A pool cleaner's tyre has to grip wet tiles and vinyl liner without marking them, and once in each turn it must lift its side of the head by about 10 mm, to free it from a drain cover's edge. It goes by hand on a rim 187 mm across and 35.5 mm wide, with a groove 3.4 mm wide and 1.3 mm deep, 19.5 mm from the rim's inner edge and broken by two opposite lands 8 mm long; the body's side is 2.5 mm inboard of that edge, and the wheel axis should ride 104 to 110 mm above the floor. It carries up to 20 N, and 3.2 N m if the wheel jams, under chlorinated water and in sun all season; 40,000 are needed a year.

Grip without marks, and stretching on by hand, ask for an elastomer. A polyether TPU lasts under water and can be injection moulded at 40,000 a year.

The bore is 183 mm, so the 187 mm rim stretches it by 2 %. A bead drops into the groove, and its two gaps take the lands. They back up the grip against 3.2 / 0.0935 = 34 N at the rim in a jam.

The tread is 105 mm in radius as moulded. Its 83 ribs stand 6 mm above the band, alternately to either side, and are tied by a thin middle rib. They thin from 4.6 mm at the root to 3.6 mm at the tip. The mould parts in the middle rib and the bead, so ribs and bead both come free.

One lug takes the place of three ribs and stands 10 mm above the tread for the lift. It is hollow from both sides, which keeps it soft and avoids a thick lump.

The model, in build123d:

```python
"""Tyre. Its z counts outward from its inner face, which lies 0.5 mm inboard of the rim's inner edge."""

import math
from functools import cache
from build123d import *

DRAFT = 0.6
SLOPE = math.tan(math.radians(DRAFT))
GAP = 0.2  # between moulded pieces that slide or run
TREAD_R = 105
BAND_R = 99
TYRE_BORE = 91.5  # 2 % under the rim, over which it is stretched
TYRE_W = 38
TREAD_MID = 20  # middle rib, from the inner face
TREAD_RIBS = 86
RIB_TIP, RIB_ROOT = 3.6, 4.6
LUG_R, LUG_PLACES = 115, 3  # the lug stands in the place of three ribs
BEAD_W, BEAD_H, KEY_W = 3, 1.2, 8  # bead and keys between tyre and rim


def path(corners, inset=0.0, closed=True):
    """Edges through corners (u, v) or (u, v, radius), moved to their left by inset."""
    points, count, runs = [Vector(c[0], c[1]) for c in corners], len(corners), []
    for k, point in enumerate(points):
        a, b = (point - points[k - 1]).normalized(), (points[(k + 1) % count] - point).normalized()
        if not closed:
            a, b = (b if k == 0 else a), (a if k == count - 1 else b)
        turn = math.atan2(a.cross(b).Z, a.dot(b))
        point += Vector(-a.Y - b.Y, a.X + b.X) * (inset / (1 + a.dot(b)))
        radius = corners[k][2] - math.copysign(1, turn) * inset if len(corners[k]) > 2 else 0
        if radius < 0.1:
            runs.append([point])
            continue
        reach, rise = radius * math.tan(abs(turn) / 2), radius * (1 / math.cos(turn / 2) - 1)
        runs.append([point - a * reach, point + (b - a).normalized() * rise, point + b * reach])
    edges = []
    for k, run in enumerate(runs):
        if len(run) == 3:
            edges.append(Edge.make_three_point_arc(*run))
        if closed or k < count - 1:
            edges.append(Edge.make_line(run[-1], runs[(k + 1) % count][0]))
    return edges


def face_up(face):
    return face if face.normal_at().Z > 0 else -face


def outline(corners, inset=0.0):
    """A sketch with rounded corners. They run anticlockwise where it has an inset."""
    return face_up(Face(Wire(path(corners, inset))))


def half_section(corners):
    """A sketch (radius, z) to revolve about z."""
    return Plane.XZ * outline(corners)


def along_y(corners, inset=0.0, y0=-120, y1=120):
    """A front profile (x, z) drawn along y."""
    return Solid.extrude(Plane.XZ.offset(-y0) * outline(corners, inset), (0, y1 - y0, 0))


def drafted(corners, z0, z1, inset=0.0, draft=DRAFT):
    """An upright prism that has these corners at z0 and narrows toward z1; a negative draft widens it."""
    lean = abs(z1 - z0) * math.tan(math.radians(draft))
    wide, narrow = (z0, z1) if draft > 0 else (z1, z0)
    face = Plane.XY.offset(wide) * outline(corners, inset + min(lean, 0))
    return Solid.extrude_taper(face if narrow > wide else -face, (0, 0, narrow - wide), abs(draft))


def tread_rib(corners):
    """A rib from its outline (width, radius), thinning toward its tip and away from the tread's middle."""
    side = along_y([(r, w, *blend) for w, r, *blend in corners], 0, -5, 5)
    taper = (RIB_ROOT - RIB_TIP) / 2 / (TREAD_R - BAND_R)
    wedge = [(BAND_R - 2, RIB_ROOT / 2 + 2 * taper), (TREAD_R + 2, RIB_TIP / 2 - 2 * taper)]
    wedge = [(r, -t) for r, t in wedge] + wedge[::-1]
    return side & drafted(wedge, TREAD_MID, TYRE_W + 4).fuse(drafted(wedge, TREAD_MID, -2))


@cache
def make_tyre():
    lean, sunk, step, bore = TREAD_MID * SLOPE, BAND_R - 1.2, 360 / TREAD_RIBS, TYRE_BORE
    outward = tread_rib([(2.5, sunk), (TYRE_W - 1, sunk), (TYRE_W + 1.5, TREAD_R - 3, 2), (TYRE_W + 1.5, TREAD_R, 1.8), (8, TREAD_R)])
    inward = tread_rib([(0.5, sunk), (TYRE_W - 1, sunk), (TYRE_W - 4, TREAD_R), (1.4, TREAD_R)])
    hollow = [(BAND_R + 0.5, -7, 1), (LUG_R - 3.6, -5, 1.5), (LUG_R - 3.6, 5, 1.5), (BAND_R + 0.5, 7, 1)]
    with BuildPart() as lug:
        loop = [(BAND_R - 3, -11.6), (LUG_R, -8.5, 3), (LUG_R, 8.5, 3), (BAND_R - 3, 11.6)]
        add([drafted(loop, TREAD_MID, 0.3), drafted(loop, TREAD_MID, TYRE_W - 0.3)])
        add(along_y([(BAND_R - 4, -1), (LUG_R + 0.1, 1.5, 4), (LUG_R + 0.1, TYRE_W - 1.5, 4), (BAND_R - 4, TYRE_W + 1)]), mode=Mode.INTERSECT)
        add([drafted(hollow, -1, TREAD_MID - 1.5), drafted(hollow, TYRE_W + 1, TREAD_MID + 1.5)], mode=Mode.SUBTRACT)
    with BuildPart() as tyre:
        middle = [(BAND_R, TREAD_MID - 0.9), (TREAD_R - 0.8, TREAD_MID - 0.6), (TREAD_R - 0.8, TREAD_MID + 0.6), (BAND_R, TREAD_MID + 0.9)]
        bead = [(bore, TREAD_MID + 5), (bore, TREAD_MID + BEAD_W / 2), (bore - BEAD_H, TREAD_MID + 0.9), (bore - BEAD_H, TREAD_MID - 0.9), (bore, TREAD_MID - BEAD_W / 2), (bore, TREAD_MID - 5)]
        revolve(half_section([(bore + 0.8, 0), (BAND_R - lean, 0), *middle, (BAND_R - lean, TYRE_W), (bore + 0.8, TYRE_W), (bore + 0.15, TYRE_W - 0.8), *bead, (bore + 0.15, 0.8)]), Axis.Z)
        # Two gaps in the bead key the tyre to the rim
        with Locations((0, 0, TREAD_MID)):
            Box(2 * bore + 0.1, KEY_W + 2 * GAP, BEAD_W + 1, mode=Mode.SUBTRACT)
        places = range(LUG_PLACES // 2 + 1, TREAD_RIBS - LUG_PLACES // 2)
        add([Rot(0, 0, k * step) * (inward if k % 2 else outward) for k in places] + [lug.part])
    return tyre.part


result = make_tyre()
```
